We need a visible silver trim ring between the base of a ball launcher and the ball bowl on top.

Take the bowl's upright axis as centre, and z = 0 at the top of the base shell, on its middle line from front to rear; to each side the top falls by about 1 mm in 100. The shell has a round opening of 79 mm radius, which the ring must cover. The bowl rests on the ring at z 16, with a locating spigot 128.6 mm in diameter and 2.3 deep. From below, a clear ball tube ends at z 13.5; its rim is 129 mm inside and 132.7 outside. Three M4 rods at 74 mm radius, at 45°, 160° and 315°, pass through and clamp bowl, ring and tube together.

The parts around it leave a circle of 86.3 mm radius. At the rear (180°), two toes of a neighbouring cover reach in under the ring to 82 mm radius, at y ±40.5 to ±43 and up to z 6.3. Make 3,000 a year, for indoor use.

The ring is an inverted channel in ABS, moulded with its open side down and painted silver. The flat top is 2.5 mm thick, exactly the space between the tube's rim and the bowl's seat, so the stack is solid over the rim. The rods stand about 8 mm outside that rim, over the open channel. Tighten their nuts only until the bowl sits firm: a hard pull bends the top and tips the outer wall down.

Its bore is 130.2 mm. That admits the bowl's spigot and stays outside the tube's 129 mm bore, so no edge stands in the way of a ball. A rib 4 mm deep under the top surrounds the tube's rim with about 1 mm to spare and keeps it roughly central.

The outer wall has an 86 mm radius and drops to z 0.3, well outside the opening. As the shell's top falls away, the gap under the wall grows to over 1 mm at the sides. It leans slightly for the mould, and the top edge is rounded to 2 mm. Two notches, 6 mm wide and 6.2 high, let the toes in. The three rod holes are 4.5 mm.

CAD program (CadQuery, mm):

```python
"""Neck ring. Here z counts from the floor: the brief's z = 0, the shell's top, lies at 256."""

from math import cos, radians, sin
import cadquery as cq

WALL = 2.5  # mouldings
DRAFT = 1
BALL_BORE = 43  # for the ITTF 40 mm ball
CLEAR = {3: 3.4, 4: 4.5, 5: 5.5}  # clearance holes, ISO 273
SHELL_TOP = 256
SPINE_FOOT = SHELL_TOP + 0.3
SPINE_HALF = 43
RING_R, RING_TOP = 86, 272
BALL_CIRCLE = 42
PAN_R = BALL_CIRCLE + BALL_BORE / 2
ROD_R = 74
ROD_ANGLES = (45, 160, 315)


def polar(r, angle):
    return r * cos(radians(angle)), r * sin(radians(angle))


def turned(profile):
    """A solid of revolution about z from corners (radius, z)."""
    return cq.Workplane("XZ").polyline(profile).close().revolve(360, (0, 0, 0), (0, 1, 0))


def round_rim(body, rim, r):
    """Fillet the circular edge of radius rim."""
    return body.edges("%CIRCLE").filter(lambda e: abs(e.radius() - rim) < 0.01).fillet(r)


RODS = [polar(ROD_R, a) for a in ROD_ANGLES]


def toe_notches():
    """For the toes of the neighbouring cover, here called the spine."""
    return (
        cq.Workplane("XY", origin=(0, 0, SPINE_FOOT))
        .pushPoints([(-(RING_R + 60) / 2, s * (SPINE_HALF - 2)) for s in (-1, 1)])
        .rect(RING_R - 60, 6)
        .extrude(6.2, taper=DRAFT)
    )


under = RING_TOP - WALL
ring = turned([
    (PAN_R + 1.6, under),
    (PAN_R + 3.7, under),
    (PAN_R + 3.9, under - 4),
    (PAN_R + 5.5, under - 4),
    (PAN_R + 5.7, under),
    (RING_R - 2.8, under),
    (RING_R - WALL, SPINE_FOOT),
    (RING_R, SPINE_FOOT),
    (RING_R - 0.3, RING_TOP),
    (PAN_R + 1.6, RING_TOP),
])
ring = round_rim(ring, RING_R - 2.8, 0.5)
ring = round_rim(ring, RING_R - 0.3, 2)

rod_holes = (
    cq.Workplane("XY", origin=(0, 0, under))
    .pushPoints(RODS)
    .circle(CLEAR[4] / 2)
    .extrude(WALL)
)
ring = ring.cut(rod_holes).cut(toe_notches())

result = ring
```
